- Hangs a robot's hand from the wrist's yaw drive. Datum: the yaw axis at the drive's output face; z down, x toward the hand.
- Output: 35 mm across, six M3 threads on a radius of 13.5 from 30°, three 3 mm pins, 2.5 high, at 0°, 120° and 240°.
- Round the output is a fixed plate with a 36 mm bore; its underside is at z = 3.
- The upright plate that holds the roll drive is 57 wide and stands against x = -18. It has a closed mortise, 10.1 wide, 4.6 high and 4.2 deep, from z = 7 down to 11.5, and holes for two M4 screws at y = ±19.5, z = 8.1.
- The roll drive's end cap, 60 across, lies below, with its level axis at z = 49.
- Load: 10.4 N m at the upright joint with 5 kg in the hand, twice the arm's payload of 2.5 kg.
- 300 a year.

The hard spot is the joint to the upright plate: 10.4 N m over an edge only 8 mm high. Two M4 screws sit 4.6 mm from the edge it pivots on, so the load pulls with 10.4 / 0.0046 = 2.3 kN on the pair. Tightened to 2.5 N m they clamp with about 6.2 kN. That needs deep threads, so they are tapped 14 mm into the edge and pass 1.6 mm clear of the output screws' counterbores.

A tab, 10 mm wide and stepped down to 4.5 mm, enters the mortise and takes the weight off the screws. Round reliefs at its root let the plates meet flat.

The bracket is an 8 mm plate of 6061, from z = 3.5 to 11.5. That leaves 0.5 mm under the fixed plate and 7.5 mm over the roll drive's cap. A 34 mm boss reaches up through the bore to the output. Boss, output holes and outline are milled from above in one set-up, then the counterbores from below.

The model, in build123d:

```python
"""Yaw bracket. Here z is up, from the level of the roll drive's axis: the output face is at z = 49, and the brief's z is 49 less this one."""

import math
from build123d import *

TAP_DRILL = {2: 1.6, 3: 2.5, 4: 3.3}
CLEAR = {2: 2.4, 3: 3.4, 4: 4.5}
COUNTERBORE = {3: (6, 3.5), 4: (7.5, 4.5)}  # across, deep
RUN_OUT = 2.5  # drilled beyond a blind thread
LEAD_IN = 0.4
BIG_BOLT_R = 12
BIG_PIN_D = 4
SMALL_OUT_Z = 0.5
SMALL_BOLT_R = 13.5
SMALL_PIN_D = 3
PIN_HOLE = 3.5
PLATE_T = 8
BOSS_D = 34
TAB_W = 10
TAB_L = 4
TAB_RELIEF_R = 2.5
TENON_T = 4.5  # the tab is stepped down to this, so that its mortise is closed all round
YAW_THREAD = 14
WRIST_TOP = 54
J5_SEAT = 4.5
YAW_TOP, YAW_W, YAW_X, YAW_SCREW = 45.5, 57, (-18, 19), 19.5
YAW_SCREW_Z = YAW_TOP - 4.6  # below the middle of the edge, on the side that the load would open


def polar(r, angle, centre=(0, 0)):
    return centre[0] + r * math.cos(math.radians(angle)), centre[1] + r * math.sin(math.radians(angle))


def ring(r, count, start=0, centre=(0, 0)):
    return [polar(r, start + 360 / count * k, centre) for k in range(count)]


def spots(points, z, way=1):
    """Places on the face at z that looks along way."""
    return [Location((x, y, z), (0 if way > 0 else 180, 0, 0)) for x, y in points]


def prism(sketch, z0, z1, mode=Mode.ADD):
    extrude(Pos(0, 0, min(z0, z1)) * sketch, abs(z1 - z0), dir=(0, 0, 1), mode=mode)


def rounds(points, d, z0, z1, mode=Mode.ADD):
    with Locations(*spots(points, (z0 + z1) / 2)):
        Cylinder(d / 2, abs(z1 - z0), mode=mode)


def holes(places, d, depth):
    with Locations(*places):
        Cylinder(d / 2, depth, align=(Align.CENTER, Align.CENTER, Align.MAX), mode=Mode.SUBTRACT)


def counterbored(places, size, depth):
    holes(places, CLEAR[size], depth)
    holes(places, *COUNTERBORE[size])


def tapped(places, size, depth):
    holes(places, size, depth)
    holes(places, TAP_DRILL[size], depth + RUN_OUT)


def spigot(centre, d, z0, z1):
    """A round boss from z0 with a lead-in at its end z1."""
    way = math.copysign(1, z1 - z0)
    rounds([centre], d, z0, z1 - way * LEAD_IN)
    with Locations(*spots([centre], z1, way)):
        Cone(d / 2, d / 2 - LEAD_IN, LEAD_IN, align=(Align.CENTER, Align.CENTER, Align.MAX))


def near(shapes, points, reach=0.01):
    return [v for v in shapes if any(math.dist((v.X, v.Y), p) < reach for p in points)]


def polygon(corners, r=0):
    with BuildSketch() as shape:
        with BuildLine():
            Polyline(*corners, close=True)
        make_face()
        if r:
            fillet(shape.vertices(), r)
    return shape.sketch


def rectangle(x0, x1, y0, y1, r=0):
    return polygon([(x0, y0), (x1, y0), (x1, y1), (x0, y1)], r)


OUTPUTS = {"large": (BIG_BOLT_R, 4, BIG_PIN_D), "small": (SMALL_BOLT_R, 3, SMALL_PIN_D)}


def output_holes(kind, centre, start, way):
    """Screw and pin holes of a piece that lies on an output; way: the sign of z along which that output looks."""
    r = OUTPUTS[kind][0]
    return ring(r, 6, start, centre), ring(r, 3, start + 30 * way, centre)


def cut_output_holes(kind, centre, start, face, back, pin_hole=PIN_HOLE):
    """face lies on the output; the screws' heads are sunk from back."""
    way, (_, size, pin_d) = math.copysign(1, back - face), OUTPUTS[kind]
    screws, pins = output_holes(kind, centre, start, way)
    counterbored(spots(screws, back, way), size, abs(back - face))
    holes(spots(pins, face, -way), pin_d, pin_hole)


YAW_START = 30
J5_FACE = WRIST_TOP - J5_SEAT


def yaw_outline():
    with BuildSketch() as outline:
        with Locations((YAW_X[0], 0)):
            Rectangle(YAW_X[1] - YAW_X[0], YAW_W, align=(Align.MIN, Align.CENTER))
            Rectangle(TAB_L, TAB_W, align=(Align.MAX, Align.CENTER))
        chamfer(near(outline.vertices(), [(YAW_X[1], s * YAW_W / 2) for s in (1, -1)]), 1)
        with Locations(*[(YAW_X[0], s * (TAB_W / 2 + TAB_RELIEF_R)) for s in (1, -1)]):
            Circle(TAB_RELIEF_R, mode=Mode.SUBTRACT)
    return outline.sketch


YAW_UNDER, J5_OUT = YAW_TOP - PLATE_T, J5_FACE - SMALL_OUT_Z
YAW_EDGE = [Location((YAW_X[0], s * YAW_SCREW, YAW_SCREW_Z), (0, -90, 0)) for s in (1, -1)]

with BuildPart() as bracket:
    prism(yaw_outline(), YAW_UNDER, YAW_TOP)
    prism(rectangle(YAW_X[0] - TAB_L, YAW_X[0], -TAB_W, TAB_W), YAW_UNDER + TENON_T, YAW_TOP, Mode.SUBTRACT)
    spigot((0, 0), BOSS_D, YAW_TOP, J5_OUT)
    cut_output_holes("small", (0, 0), YAW_START, J5_OUT, YAW_UNDER)
    tapped(YAW_EDGE, 4, YAW_THREAD)

result = bracket.part
```
